A robot's cast base has a cable room that is open underneath, and this part closes it against dust and vermin; it carries nothing but itself. The opening is 224 mm across. Round it, 9 mm above the floor, runs a machined seat in a recess of 264 mm, with four M5 threads on a 244 mm circle at 45° to the base's sides, and nothing may touch the floor, which can be damp; we need 1,200 a year.

With no load to carry, a flat disc of 2 mm steel is enough. It is laser-cut, needs no bending and weighs about 0.85 kg. Zinc plating protects it from a damp floor.

At 262 mm it drops into the recess with 1 mm of play all round and overlaps the opening by 19 mm. The four 5.5 mm holes keep about 6 mm of metal to the rim.

Thickness is settled by the height available. The disc takes 2 of the 9 mm, and an M5 cap head takes 5 more, which leaves 2 mm above the floor. Countersinks or a dished plate are therefore unnecessary.

The model, in build123d:

```python
"""Floor plate, drawn with its underside on z = 0; fitted, that face is 7 mm above the floor."""

import math
from typing import NamedTuple
from build123d import *

FLOOR = Location()
X, Y, Z = Vector(1, 0, 0), Vector(0, 1, 0), Vector(0, 0, 1)
PITCH = {3: 0.5, 4: 0.7, 5: 0.8, 6: 1, 8: 1.25, 10: 1.5, 12: 1.75, 16: 1.5}  # M16 is the fine thread of a cable gland
CLEARANCE = {3: 3.4, 4: 4.5, 5: 5.5, 6: 6.6, 8: 9, 10: 11, 12: 13.5}
COUNTERBORE = {3: 6.5, 4: 8, 5: 10, 6: 11, 8: 15, 10: 18, 12: 20}


def seat(origin, out, across=None):
    """A place whose z points along out."""
    return Plane(origin, x_dir=across or (Y if abs(out.X) > 0.9 else X), z_dir=out).location


def point(place, x=0, y=0, z=0):
    return (place * Pos(x, y, z)).position


def way(place, direction=Z):
    return point(place, *direction) - place.position


def polar(r, angle):
    return r * math.cos(math.radians(angle)), r * math.sin(math.radians(angle))


def circle_of(d, count, first=0):
    return [polar(d / 2, first + 360 * k / count) for k in range(count)]


def oblong(x0, x1, y0, y1, r=0):
    return [(x0, y0, r), (x1, y0, r), (x1, y1, r), (x0, y1, r)]


def outline(corners, inset=0):
    """A face through corners (x, y, radius), counter-clockwise, drawn in by inset."""
    spots, ends, edges = [Vector(c[0], c[1]) for c in corners], [], []
    for k, corner in enumerate(corners):
        come, go = (spots[k] - spots[k - 1]).normalized(), (spots[(k + 1) % len(spots)] - spots[k]).normalized()
        turn = math.atan2(come.cross(go).Z, come.dot(go))
        tip = spots[k] + Z.cross(come + go).normalized() * (inset / math.cos(turn / 2))
        r = max(corner[2] - inset * math.copysign(1, turn), 1) if len(corner) > 2 and corner[2] else 0
        leg = r * abs(math.tan(turn / 2))
        ends.append((tip - come * leg, tip + (go - come).normalized() * (r / math.cos(turn / 2) - r), tip + go * leg) if r else (tip,))
    for k, arc in enumerate(ends):
        if (arc[0] - ends[k - 1][-1]).length > 1e-6:
            edges.append(Edge.make_line(ends[k - 1][-1], arc[0]))
        if len(arc) > 1:
            edges.append(Edge.make_three_point_arc(*arc))
    return Face(Wire(edges))


def prism(corners, plane, height, draft=0, edge=0, inset=0):
    """An outline raised from a plane, with draft and a rounded far edge."""
    far = plane.offset(height)
    with BuildPart() as part:
        if draft:
            loft([plane * outline(corners, inset), far * outline(corners, inset + abs(height) * math.tan(math.radians(draft)))], ruled=True)
        else:
            extrude(plane * outline(corners, inset), amount=height, dir=plane.z_dir)
        if edge:
            fillet(part.faces().sort_by(Axis(far.origin, far.z_dir * height))[-1].edges(), edge)
    return part.part


class Cut(NamedTuple):
    """A machined feature. A face, rim, pocket, groove or spot has its floor at the spots and clears depth above them;
    a drill, blind drill, ream, tap, port or bore has its mouth there and goes depth down."""
    name: str
    kind: str
    out: Vector
    spots: list
    size: object  # a diameter, or the floor as a face
    depth: float
    cored: float = 0  # the diameter that is open before


class Screws(NamedTuple):
    """A pattern of ISO 4762 screws. Their heads bear on the plane of place, and they pass through grip."""
    m: int
    length: float
    grip: float
    place: Location
    pattern: list = [(0, 0)]

    def spots(self, below=0):
        return [point(self.place, x, y, -below) for x, y in self.pattern]

    def holes(self):
        return Cut(f"holes for M{self.m}", "drill", way(self.place), self.spots(), CLEARANCE[self.m], self.grip + 0.5)

    def back_holes(self):
        return Cut(f"holes for M{self.m}", "drill", -way(self.place), self.spots(self.grip), CLEARANCE[self.m], self.grip + 0.5)

    def seats(self, above, d=None):
        return Cut(f"seats for M{self.m} heads", "spot", way(self.place), self.spots(), d or COUNTERBORE[self.m], above)

    def threads(self, depth=None):
        return Cut(f"M{self.m} threads", "tap", way(self.place), self.spots(self.grip), self.m, depth or math.ceil(self.length - self.grip + 2 * PITCH[self.m]))

    def at(self, place):
        return self._replace(place=place * self.place)


FLOOR_PLATE_D, FLOOR_SHEET, FLOOR_SEAT = 262, 2, 9
FLOOR_SCREWS = Screws(5, 10, FLOOR_SHEET, seat((0, 0, FLOOR_SEAT - FLOOR_SHEET), -Z), circle_of(244, 4, 45))


def below(z):
    """All that lies under a face at z which is drafted both ways from the parting."""
    rise = z + 200 * math.tan(math.radians(1.1))
    return prism([(-200, z - 30), (200, z - 30), (200, rise), (0, z), (-200, rise)], Plane.YZ.offset(-250), 500)


class Sheet(NamedTuple):
    """A flat on z = 0. A flange, from x0 to x1 of span, folds up at y = 0 and again after each leg (outside lengths)."""
    thick: float
    corners: list
    holes: list = []  # (d, spots)
    windows: list = []  # outlines
    tapped: list = []  # (m, spots)
    span: tuple = ()
    legs: tuple = ()
    flange_holes: list = []  # (d, spots as x and z)

    def radius(self):
        return 1.25 * self.thick


def seen_from(place, screws):
    """A screw pattern in the x and y of a place."""
    return [(round(spot.X, 2), round(spot.Y, 2)) for spot in screws.at(place.inverse()).spots()]


def clear_of(place, screws):
    return CLEARANCE[screws.m], seen_from(place, screws)


FLOOR_PLATE = Sheet(FLOOR_SHEET, oblong(-FLOOR_PLATE_D / 2, FLOOR_PLATE_D / 2, -FLOOR_PLATE_D / 2, FLOOR_PLATE_D / 2, FLOOR_PLATE_D / 2), [clear_of(FLOOR, FLOOR_SCREWS)])
sheet = FLOOR_PLATE

t, r = sheet.thick, sheet.radius()
with BuildPart() as piece:
    with BuildSketch():
        add(outline(sheet.corners))
        for window in sheet.windows:
            add(outline(window), mode=Mode.SUBTRACT)
        for d, spots in sheet.holes + sheet.tapped:
            with Locations(*spots):
                Circle(d / 2, mode=Mode.SUBTRACT)
    extrude(amount=t)
    if sheet.legs:
        high, *lip = sheet.legs
        end = [(0, high, r + t), (-lip[0], high), (-lip[0], high - t), (-t, high - t, r)] if lip else [(0, high), (-t, high)]
        with BuildSketch(Plane.YZ.offset(sheet.span[0])):
            add(outline([(-r - t, 0), (0, 0, r + t), *end, (-t, t, r), (-r - t, t)]))
        extrude(amount=sheet.span[1] - sheet.span[0])
    for d, spots in sheet.flange_holes:
        with BuildSketch(Plane.XZ):
            with Locations(*spots):
                Circle(d / 2)
        extrude(amount=t, mode=Mode.SUBTRACT)

result = piece.part
```
